The starboard wing of a survey drone slides on against a rib on the fuselage's foam side. Design that rib; 300 a year, and any spare wing must fit.

Datum: wing root leading edge; distances aft, heights above the wing's flat underside.
- Wing section: 330 mm chord, 36 mm thick.
- Two glued carbon sleeves set the wing's position: 14 mm at 85 aft, 14 up; 12 mm at 180 aft, 9 up.
- Electrical socket at 50 aft, 14 up: body 26 × 10 mm, flange 41 × 12.5 × 1.5 mm, two 2.5 mm tapping screws 34 mm apart, fitted from the wing's side. The flange's back is 3.7 mm behind the joint face. Round the socket the foam is open over 50 × 14 mm.
- The wing's snap hook, 10 mm high and 1.8 mm thick, passes with its front face at 162 aft, its middle 14 up. A barb stands 1.5 mm forward of that face, and the hook flexes 1.5 mm aft.
- Parachute cords, 2 mm thick, pull up with 140 N each at 40 aft, 33 up, and 160 aft, 35 up, just above the wing's skin.

Bosses, a recess and eyes on a thin profile would need a costly mould for 300 a year, so I sinter the rib in nylon. Sintered holes are not accurate enough to align a wing, so the two tube bores are drilled to 14.2 and 12.2 mm afterwards. That leaves 0.1 mm all round for glue, so a jig of two mandrels must hold the sleeves at their pitch until the glue has set; without it a spare wing may not go on.

The plate is 3 mm thick and has the wing's own outline, which gives a broad face to bond to the foam. The socket's flange sinks in a recess 3.7 mm deep, which goes right through the plate. Behind it two lugs, 8 mm long, give the screws their thread; they hang on the plate at the recess's two ends and stand in the foam's opening.

For each cord a 14 mm round pad rises above the outline, with a 4 mm hole. Beside the hole 10 × 3 mm remains, so 140 N makes 4.7 MPa; in the hole the 2 mm cord presses with 140 / (2 × 3) = 23 MPa. Sintered PA12 yields at about 45 MPa, so both hold.

An opening of 6.2 × 11 mm lets the hook through and flex. Three slots between and behind the tubes take out weight.

The part in CadQuery (millimetres):

```python
"""Fuselage rib starboard. X runs to port from the drone's middle plane, Y aft from the wing root's leading edge, and Z up.
The wing's flat underside is at Z = 86 and the joint face at X = -75."""

import math
from itertools import accumulate
import cadquery as cq

SEAM = 0.6
GLUE = 0.1
WING_Z = 86
SIDE_X, RIB_T = 72, 3
JOINT_X = SIDE_X + RIB_T
ROOT = (0, 330, 36)  # leading edge, chord, thickness
FOIL = [(0.09, 0), (0.05, 0.025), (0.025, 0.07), (0.007, 0.15), (0, 0.27), (0.007, 0.4), (0.025, 0.54), (0.05, 0.67), (0.1, 0.82), (0.2, 0.97), (0.3, 1),
        (0.4, 0.97), (0.5, 0.89), (0.6, 0.77), (0.7, 0.62), (0.85, 0.34), (1, 0)]  # flat-bottomed section: shares of chord and thickness
EDGE = 2.6
TUBES = {"main": (85, 100, 14), "rear": (180, 95, 12)}  # y, z, the sleeve's diameter
RIB_WINDOWS = [(125, 103, 48, 20), (220, 98, 42, 14), (266, 94, 40, 8)]  # y, z, length, height
PLUG_Y = 50
PLUG_Z = 100
PLUG_SCREWS = 34
PLUG_BOSS = 8
PLUG_FLANGE = (41, 12.5)
FLANGE_TO = 3.7
HOOK_Y, HOOK_T, HOOK_W, BARB = 162, 1.8, 10, 1.4
BRIDLE_EYES = [(40, 119), (160, 121)]  # y, z: on the root ribs, ahead of and behind the centre of gravity


def spacing(points):
    return [0, *accumulate(math.dist(a, b) for a, b in zip(points, points[1:]))]


def root_slab(joint):
    lead, chord, thick = ROOT
    points = [(lead + u * chord, WING_Z + h * thick + EDGE * u * u) for u, h in FOIL]
    return (
        joint.spline(points, parameters=spacing([(u, h / 9) for u, h in FOIL]))
        .lineTo(lead + chord, WING_Z)
        .close()
        .extrude(RIB_T)
    )


def root_rib():
    """A rib that lies inboard of the joint. Its connector is screwed to two lugs from the joint's side."""
    joint = cq.Workplane("YZ", origin=(-JOINT_X, 0, 0))
    plug = cq.Workplane("YZ", origin=(-JOINT_X, PLUG_Y, PLUG_Z))

    lugs = plug.rarray(PLUG_SCREWS + 4, 1, 2, 1).rect(11, 8).extrude(FLANGE_TO + PLUG_BOSS)
    outline = cq.Sketch().rect(PLUG_FLANGE[0] + SEAM, PLUG_FLANGE[1] + SEAM).vertices().fillet(2)
    flange = plug.placeSketch(outline).extrude(FLANGE_TO)
    screws = plug.rarray(PLUG_SCREWS, 1, 2, 1).circle(1).extrude(12)
    rib = root_slab(joint).union(lugs).cut(flange).cut(screws)

    for y, z, d in TUBES.values():
        # drilled to size, with 0.1 all round for the sleeve's glue
        rib = rib.cut(cq.Workplane("YZ", origin=(-JOINT_X, y, z)).circle(d / 2 + GLUE).extrude(12))
    for y, z, length, height in RIB_WINDOWS:
        rib = rib.cut(cq.Workplane("YZ", origin=(-JOINT_X, y, z)).slot2D(length, height).extrude(12))
    return rib


def make_fuselage_rib_starboard():
    joint = cq.Workplane("YZ", origin=(-JOINT_X, 0, 0))
    bosses = joint.pushPoints(BRIDLE_EYES).circle(7).extrude(RIB_T)
    eyes = joint.pushPoints(BRIDLE_EYES).circle(2).extrude(RIB_T)
    hook_window = (
        joint.moveTo(HOOK_Y - BARB - 0.5, PLUG_Z - HOOK_W / 2 - 0.5)
        .rect(BARB + HOOK_T + 3, HOOK_W + 1, centered=False)
        .extrude(RIB_T)
    )
    return root_rib().union(bosses).cut(hook_window).cut(eyes)


result = make_fuselage_rib_starboard()
```
